- Joins an air cylinder to the stand pipe that carries it on a vacuum valve.
- Datum: the cylinder's joint face on its axis, z toward the valve.
- Cylinder: aluminium, 64 mm rim, six M2 threads on 59 mm. Its head, 52 mm across, ends at the same face. The O-ring between them needs a flat cover out to 55 mm.
- Stand pipe: stainless 304, 33 mm outside, 1.5 mm wall, starts at z = 2 mm.
- Guide bush: a 16.96 mm collar from z = -2 to 4 mm, which sets the common centre.
- A 29 mm cap begins at z = 4 mm inside the pipe. Air from its vent must get past.
- Worst load: 5.5 bar on a 50 mm piston pulls the cylinder off the pipe with 1080 N.
- Room air. 400 a year.

Everything here is round about one axis, so the flange is turned from 304, which welds to the pipe.

A 17.1 mm bore fits over the bush's collar and centres the flange. Behind it a 33.1 mm socket, 3 mm deep, takes the pipe. The web at its floor is 2 mm thick and leaves 2 mm to the cap for the vented air.

The socket's rim stands 2 mm proud of the plate. It is 1.45 mm thick, close to the pipe's 1.5 mm, so both edges melt evenly in the weld. The joint face is skimmed afterwards, because it also closes the cylinder's O-ring groove.

The plate is 3 mm thick and reaches the cylinder's full 64 mm. Its screws pull 11.5 mm outside the 36 mm rim: 1080 N × 11.5 mm / (π × 36 × 3² / 6) = 73 MPa, well below the yield of about 205 MPa. Six 2.4 mm holes pass the M2 screws.

The part in CadQuery (millimetres):

```python
"""Pipe flange."""

import cadquery as cq

PLAY = 0.1
REGISTER_D = 17
PIPE_D = 33
RIM_D = 64
PLATE_T = 3
CYL_CIRCLE = 59
CYL_SCREWS = 6
CYL_SCREW_HOLE = 2.4


PIPE_SEAT, PIPE_HUB = 2, PLATE_T + 2
PLATE_OUTSIDE = [(RIM_D / 2, 0), (RIM_D / 2, PLATE_T - 0.4), (RIM_D / 2 - 0.4, PLATE_T), (PIPE_D / 2 + 1.5, PLATE_T),
                 (PIPE_D / 2 + 1.5, PIPE_HUB - 0.5), (PIPE_D / 2 + 1, PIPE_HUB)]
PLATE_INSIDE = [((REGISTER_D + PLAY) / 2, 0), ((REGISTER_D + PLAY) / 2, PIPE_SEAT - 0.5), ((REGISTER_D + PLAY) / 2 + 0.5, PIPE_SEAT),
                ((PIPE_D + PLAY) / 2, PIPE_SEAT), ((PIPE_D + PLAY) / 2, PIPE_HUB)]

cyl_bolts = (
    cq.Workplane("XY")
    .polarArray(CYL_CIRCLE / 2, 30, 360, CYL_SCREWS)
    .circle(CYL_SCREW_HOLE / 2)
    .extrude(PIPE_HUB)
)

flange = (
    cq.Workplane("XZ")
    .polyline(PLATE_OUTSIDE + PLATE_INSIDE[::-1])
    .close()
    .revolve(360, (0, 0, 0), (0, 1, 0))
    .cut(cyl_bolts)
)

result = flange
```
